This is the front panel of the floor-standing charger, the side the vehicle drives past. It closes an opening 412 wide and 383 high, whose sill is 3 mm above the floor. Measure x from the middle, to the left as you face the panel, and z from the floor.

Corner posts behind it have M4 threads at x ±191, z 31, 149 and 321. A bought contact head, 1.2 kg, hangs on its inner face, centred at x 50, z 239. It has M4 threads at ±80 and ±32 from there, and two sprung shoes that come out through the panel, together 138 long and 54 high. The head's body is 176 x 84.

The 600 W supply inside needs air, fingers must stay out, and water from floor cleaning must be able to run off. The supply runs on 230 V, so the panel must be earthed: a lead from the earth bar inside ends in an M4 lug at x 160, z 260, on the panel's inner face. It should come off without moving the charger. 40 a year.

Everything but the earth stud is an opening in a flat sheet, so the panel is one laser-cut piece of 2 mm DC01 with no folds; the posts behind stiffen its edges. It measures 411.4 x 382.7, which leaves 0.3 mm at the sides and top for paint and fitting. Six 4.5 mm holes meet the posts, so it unscrews from the front.

The window for the shoes is 144 x 62. That gives nearly 3 mm at each end and 4 mm above and below, while the head's body still covers it from behind. Four more holes carry the head.

The earth lead goes on an M4 x 12 weld stud on the inner face, at x 160, z 260, 22 mm clear of the head's body. It is welded on by capacitor discharge before painting. Its thread and the flange that the lug sits on are masked, so the lug is clamped on bare metal. It needs no hole, and the model leaves it out, but no panel may be fitted without it.

Air enters low and leaves high, through two rows of ten slots, 6 x 63, centred at z 65 and 330. Each row is about 37 cm² open, and 6 mm is too narrow for a finger. The upper row starts 17 mm above the head, so the head doesn't block it. Two notches in the lower edge, 46 wide and 4 high, let water out near the corners.

The model, in CadQuery:

```python
"""Charger face."""

import cadquery as cq

SIDES = (1, -1)  # left, right
CLEAR = {3: 3.4, 4: 4.5, 5: 5.5, 6: 6.6, 8: 9, 10: 10.5}  # clearance holes for screws
VENT_W = 6
VENT_H = 63
VENT_PITCH = 20
VENT_COUNT = 10
PAD_X = 670
PAD_Z = 239
CHARGER_AT = (620, -401)
CHARGER = (416, 222, 388)
CHARGER_T = 2
BASE_T = 3
DRAIN = (46, 4, 30)
FACE_SCREWS = [(s * 191, z) for s in SIDES for z in (31, 149, 321)]
HEAD_AT = (PAD_X - CHARGER_AT[0], PAD_Z)
HEAD_WINDOW = (144, 62)
HEAD_HOLES = [(a * 80, b * 32) for a in SIDES for b in SIDES]
CHARGER_VENT_Z = (65, 330)


def pad(size, middle, r):
    """A plate as thick as the panel, with rounded corners."""
    return (
        cq.Workplane("XZ", origin=(middle[0], CHARGER_T, middle[1]))
        .rect(*size)
        .extrude(CHARGER_T)
        .edges("|Y")
        .fillet(r)
    )


def moved(places, u, v):
    return [(a + u, b + v) for a, b in places]


CASE_X = CHARGER[0] / 2 - CHARGER_T
CASE_TOP = CHARGER[2] - CHARGER_T


def drains(panel):
    """A notch in a wall's lower edge near each corner."""
    long, high, inset = DRAIN
    for s in SIDES:
        panel = panel.cut(pad((long, BASE_T + high), (s * (CASE_X - inset), (BASE_T + high) / 2), 1.5))
    return panel


def charger_panel():
    top = CASE_TOP - 0.3
    panel = pad((2 * CASE_X - 0.6, top - BASE_T), (0, (BASE_T + top) / 2), 3)
    return drains(panel)


def make_charger_face():
    panel = charger_panel().cut(pad(HEAD_WINDOW, HEAD_AT, 3))
    screws = (
        cq.Workplane("XZ", origin=(0, CHARGER_T, 0))
        .pushPoints(FACE_SCREWS + moved(HEAD_HOLES, *HEAD_AT))
        .circle(CLEAR[4] / 2)
        .extrude(CHARGER_T)
    )
    panel = panel.cut(screws)
    for z in CHARGER_VENT_Z:  # air goes in below and out above
        vents = (
            cq.Workplane("XZ", origin=(0, CHARGER_T, z))
            .rarray(VENT_PITCH, 1, VENT_COUNT, 1)
            .slot2D(VENT_H, VENT_W, 90)
            .extrude(CHARGER_T)
        )
        panel = panel.cut(vents)
    return panel


result = make_charger_face()
```
